In a mobile cleaning machine, a 25 kg battery stands on a flat steel floor, and a linear actuator hangs just behind it. One part is to place the battery and steady the actuator.

Measured from the battery's middle, heights from the floor:
- The battery is 240 mm long fore and aft, 340 mm wide and 188 mm high. Allow it 1 mm at each end.
- Two straps over the battery hold it down and sideways. Their legs come down 171 mm from the centreline on each side and must stay free.
- The actuator's tube is 28 mm across, upright, on the centreline and 147 mm behind the middle. It ends 56 mm above the floor. Stop it from swinging; it puts no lifting load on this part.
- A bump may push the battery forward or back at 2 g, 490 N.
- Splashes are possible. Yearly need: 300.

Since the straps look after the sides, the tray only has to stop the battery fore and aft. One strip of 3 mm S235 does it: a floor with a wall at each end, 242 mm apart inside. It is 330 mm wide, narrower than the battery, so the strap legs pass beside it.

The walls are 40 mm high. If the whole 490 N acted at a wall's top, 37 mm above the tray's floor, the root would see 18 N m over 330 by 3 mm, about 37 MPa.

For the actuator, a tongue 48 mm wide continues up from the middle of the rear wall and folds backward 61 mm above the floor. Its 29 mm hole goes round the tube just above the tube's end, with 0.5 mm all round. So one laser-cut blank with three bends does both jobs, and no separate bracket is needed. It is welded to the floor and powder coated.

The part in build123d (millimetres):

```python
"""Battery tray. Its rear tongue guides the actuator.
X points forward, Z up; the battery's middle is at x = -115, y = 0, and the top of the steel floor at z = 165."""

import math
from build123d import *

SIDES = (1, -1)  # left, right
FLOOR_Z = 155
FLOOR_T = 10
FLOOR_TOP = FLOOR_Z + FLOOR_T
BATTERY_X = -115
BATTERY = (240, 340, 188)
BATTERY_PLAY = 1
TRAY_T = 3
TUBE_D = 28
GUIDE_Z = 226
ROPE_X = -262


def outline(points, plane=Plane.XY):
    """A closed outline through (u, v) or (u, v, corner radius)."""
    corners = []
    for before, p, after in zip([points[-1], *points], points, [*points[1:], points[0]]):
        at = Vector(*p[:2])
        a, b = (Vector(*before[:2]) - at).normalized(), (Vector(*after[:2]) - at).normalized()
        r, half = p[2] if len(p) > 2 else 0, math.radians(a.get_angle(b)) / 2
        corners.append((at + a * (r / math.tan(half)), at + (a + b).normalized() * (r / math.sin(half) - r), at + b * (r / math.tan(half))) if r else (at,))
    with BuildSketch(plane) as sketch:
        with BuildLine():
            for corner, following in zip(corners, [*corners[1:], corners[0]]):
                if len(corner) == 3:
                    ThreePointArc(*corner)
                if (corner[-1] - following[0]).length > 1e-6:
                    Line(corner[-1], following[0])
        make_face()
    return sketch.sketch


def bent(points, t, r, plane):
    """The section of bent sheet: one face runs through the points, the metal lies to its left; r inside, or a point's own."""
    ways = [(Vector(*b[:2]) - Vector(*a[:2])).normalized() for a, b in zip(points, points[1:])]
    near, far = [], []
    for p, a, b in zip(points, [ways[0], *ways], [*ways, ways[-1]]):
        shift = Vector(-a.Y - b.Y, a.X + b.X) * (t / (1 + a.dot(b)))
        turn, inside = a.cross(b).Z, p[2] if len(p) > 2 else r
        radii = (0, 0) if abs(turn) < 1e-9 else (inside + t, inside) if turn > 0 else (inside, inside + t)
        near.append((p[0], p[1], radii[0]))
        far.append((p[0] + shift.X, p[1] + shift.Y, radii[1]))
    return outline(near + far[::-1], plane)


def circles(points, d, plane=Plane.XY):
    with BuildSketch(plane) as sketch:
        with Locations(*points):
            Circle(d / 2)
    return sketch.sketch


def windows(points, w, h, r, plane=Plane.XY):
    with BuildSketch(plane) as sketch:
        with Locations(*points):
            RectangleRounded(w, h, r)
    return sketch.sketch


def pierce(sketch, reach=800):
    extrude(sketch, amount=reach, both=True, mode=Mode.SUBTRACT)


half = BATTERY[0] / 2 + BATTERY_PLAY + TRAY_T
back, front, rim = BATTERY_X - half, BATTERY_X + half, FLOOR_TOP + 40
with BuildPart() as part:
    extrude(bent([(ROPE_X - 24, GUIDE_Z), (back, GUIDE_Z), (back, FLOOR_TOP), (front, FLOOR_TOP), (front, rim)], TRAY_T, TRAY_T, Plane.XZ), amount=BATTERY[1] / 2 - 5, both=True)
    pierce(windows([(side * 124, rim + 50) for side in SIDES], 200, 100, 4, Plane.YZ))
    pierce(circles([(ROPE_X, 0)], TUBE_D + 1))

result = part.part
```
